When a prosthetic knee straightens, the flat underside of its thigh plate, 24.6 mm above the knee axis, comes down on the nose of the damper, and we need the piece that stops it softly. The nose's flat top lies 1 mm below the plate, from 5 to 28 mm ahead of the axis and 32 mm wide, and can be recessed to 19.6 mm above the axis, since oil passages lie beneath. Every step lands here, with up to 139 N m when a 125 kg wearer stands on the ball of the foot; metal must not meet metal, from -10 to 50 °C, on 400 knees a year.

The load is high for an elastomer, so area comes first. A pad of 13 by 28 mm, centred 20.5 mm ahead of the axis, has 355 mm². 139 N m at that lever is 6.8 kN, or about 19 MPa. That calls for polyurethane of 95 Shore A; a soft rubber would squeeze out.

It is 4 mm thick, so it sits 3 mm deep in its recess and stands 1 mm proud, touching the plate with the knee straight. Metal would meet at the nose's front edge after 1 / 28, or 2 degrees. The recess must be 0.5 mm larger than the pad all round, 14 by 29 mm, since polyurethane bulges but hardly loses volume. The pad is glued to its floor, or it could drop out when the knee bends.

Free to bulge, the pad would give 1.6 degrees. But its 1,419 mm³ fill the recess's 394 mm² once it is pressed to 3.6 mm, which is 0.4 mm or 1.1 degrees, and from there it stiffens. I expect it to give between 1.1 and 1.6 degrees, which is to be tested, also at 50 °C, where the pad is softest.

The corners have a 3.3 mm radius, to suit a recess cut with an end mill. The outline is the same all through, so pads are sliced from bar and need no mould.

The part in OpenSCAD (millimetres):

```openscad
// Extension bumper. 95 Shore A. Under 139 N m of toe load it works at 19 MPa and should give 1.1 to 1.6 degrees.
//
// Without it the plate would land on the nose at 2 degrees.
// The origin is the middle of its underside, 20.5 ahead of the knee axis and 20.6 above it; x points ahead and z up.

$fn = 96;

CORNER_R = 3.3;
BUMPER_L = 13;
BUMPER_W = 28;
BUMPER_T = 4;

module bumper_outline() {
    offset(r = CORNER_R)
        square([BUMPER_L - 2 * CORNER_R, BUMPER_W - 2 * CORNER_R], center = true);
}

linear_extrude(height = BUMPER_T)
    bumper_outline();
```
